A 42 kg indoor robot needs a floor, 100 a year. From midway between the drive wheels (x across, y backward), it stays within x ±251 and y −241 to 238, corners R60, and carries the body (M5 at x ±237, y −100, 0, 100), suspension rods (M6 at ±128, ±58), posts (M6 at ±130.5, ±100), battery clamps (M4 at x ±66, y 59 and 219), motor drivers (M4 at x ±45, y −200 and −110), the ground lead's lug (M4 at x −92, y 58, on a spot kept bare of the powder coat) and two downward sensors with 23 × 8 mm noses at x ±103, y −219, M3 17 mm either side. The 170 × 40 mm wheels at x ±180 must slide 24 mm outward and drop out; casters at x ±183, y −173 and 169 sweep a 58 mm radius, their brackets on 16 × 4 mm tabs at x ±150 and ±216, y −106 and 102; the motors above need air, and hands reach underneath.

Almost everything bolts to this one part, so the holes must be true to each other. A single laser-cut sheet of S235 gives that without a tool, and the steel can be welded to the caster brackets.

- **Thickness:** 5 mm gives an M4 screw seven threads in the plate itself, so the small parts need no nuts.
- **Outline:** 496 × 473 mm, 3 mm inside its limits all round.
- **Wheel openings:** 174 mm long and reaching to x = 227. A wheel slid 24 mm out ends at 224 and drops through with 3 mm to spare.
- **Caster holes:** 120 mm across, 2 mm clear of the swinging wheels. They leave a rim of 5 mm at the narrowest place.
- **Tab slots:** 0.8 mm larger than the tabs each way, so the brackets drop in before welding.
- **Air:** ten slots of 56 × 6 mm under the motors.

The rim and all openings except the screw holes are chamfered 0.5 mm on both faces for the hands that lift it.

The part in build123d (millimetres):

```python
"""Chassis plate.  Hands meet rim and openings, so these are chamfered on both faces, which also leads the bridges' tabs in."""

import math
from build123d import *

def grid(width, height, x=0, y=0):
    """The four corners of a rectangle about x, y."""
    return [(x + i * width / 2, y + j * height / 2) for j in SIDES for i in SIDES]


SIDES = (-1, 1)
BASE_W, BASE_FRONT, BASE_REAR, BASE_R = 502, -241, 238, 60
CLEAR = {3: 3.4, 4: 4.5, 5: 5.5, 6: 6.6}  # ISO 273 clearance holes
HEAVY = 5
THICK = 4
FLOOR_W = 454
SKIRT_SCREWS, SKIRT_SLOT = [(side * 237, row * 100) for row in (-1, 0, 1) for side in SIDES], (8, 6)
PLATE_INSET = 3
PLATE_CHAMFER = 0.5
WHEEL_D = 170
CUTOUT_IN, CUTOUT_OUT, CUTOUT_L = 154, FLOOR_W / 2, WHEEL_D + 4  # a wheel slides off its shaft in here and drops out
CASTERS = grid(366, 342, y=-2)
CASTER_HOLE = 120
BRIDGE_SPAN = 66
BRIDGE_FOOT = (54, 80)
BRIDGE_TAB = 16
TAB_PLAY = 0.8
CLIFF_WINDOW = (24, 9)
CLIFF_SCREW = 17
CLIFFS = [(side * 103, -219) for side in SIDES]
ROD_Y = 128
ROD_X = 58
RODS = grid(2 * ROD_Y, 2 * ROD_X)
BATTERY = (244, 122, 140)
BATTERY_Y = 139
BATTERY_PLAY = 0.5
STRAP_SCREWS = grid(132, BATTERY[1] + 38, y=BATTERY_Y)
BOND_AT = (-92, 58)  # on a spot of the chassis plate that is masked from the powder
DRIVERS = ((-45, -155), (45, -155))
DRIVER_SCREW = 45
POST_D = 16
POSTS = grid(BATTERY[0] + POST_D + 2 * BATTERY_PLAY, 200)  # the rear pair guides the battery


def flat(size, radius, thickness, holes=(), y=0):
    """A plate with round corners; holes: (points, diameter)."""
    with BuildPart() as plate:
        with BuildSketch():
            with Locations((0, y)):
                RectangleRounded(*size, radius)
            for points, diameter in holes:
                with Locations(*points):
                    Circle(diameter / 2, mode=Mode.SUBTRACT)
        extrude(amount=thickness)
    return plate.part


DRIVER_SCREWS = [(x, y + side * DRIVER_SCREW) for x, y in DRIVERS for side in SIDES]
CLIFF_SCREWS = [(x + side * CLIFF_SCREW, y) for x, y in CLIFFS for side in SIDES]
BRIDGES = [Pos(x, y) * Rot(0, 0, math.copysign(90, -y)) for x, y in CASTERS]  # x points to the axle
TAB_X = sum(BRIDGE_FOOT) / 2


def chassis_blank():
    """The chassis plate before its edges are broken."""
    size = (BASE_W - 2 * PLATE_INSET, BASE_REAR - BASE_FRONT - 2 * PLATE_INSET)
    holes = [(CASTERS, CASTER_HOLE), (RODS + POSTS, CLEAR[6]), ([*STRAP_SCREWS, *DRIVER_SCREWS, BOND_AT], 4), (CLIFF_SCREWS, 3)]
    with BuildPart() as plate:
        add(flat(size, BASE_R - PLATE_INSET, HEAVY, holes, (BASE_REAR + BASE_FRONT) / 2))
        with BuildSketch():
            with GridLocations(CUTOUT_IN + CUTOUT_OUT, 0, 2, 1):
                RectangleRounded(CUTOUT_OUT - CUTOUT_IN, CUTOUT_L, 8)
            with Locations(*[bridge * Pos(TAB_X, side * BRIDGE_SPAN / 2) for bridge in BRIDGES for side in SIDES]):
                Rectangle(BRIDGE_TAB + TAB_PLAY, THICK + TAB_PLAY)
            with Locations(*SKIRT_SCREWS):
                SlotOverall(*SKIRT_SLOT)
            with Locations(*CLIFFS):
                RectangleRounded(*CLIFF_WINDOW, 1)
            with GridLocations(70, 16, 2, 5):  # air inlet under the motors
                SlotOverall(56, 6)
        extrude(amount=HEAVY, mode=Mode.SUBTRACT)
    return plate.part


def chassis_openings(face):
    """All but the screw holes: the openings for wheels, casters, air, cliff sensors and the bridges' tabs."""
    return [wire for wire in face.inner_wires() if wire.bounding_box().diagonal > BRIDGE_TAB]


with BuildPart() as plate:
    add(chassis_blank())
    loops = [wire for face in plate.faces().filter_by(Plane.XY) for wire in (face.outer_wire(), *chassis_openings(face))]
    chamfer([edge for wire in loops for edge in wire.edges()], PLATE_CHAMFER)

result = plate.part
```
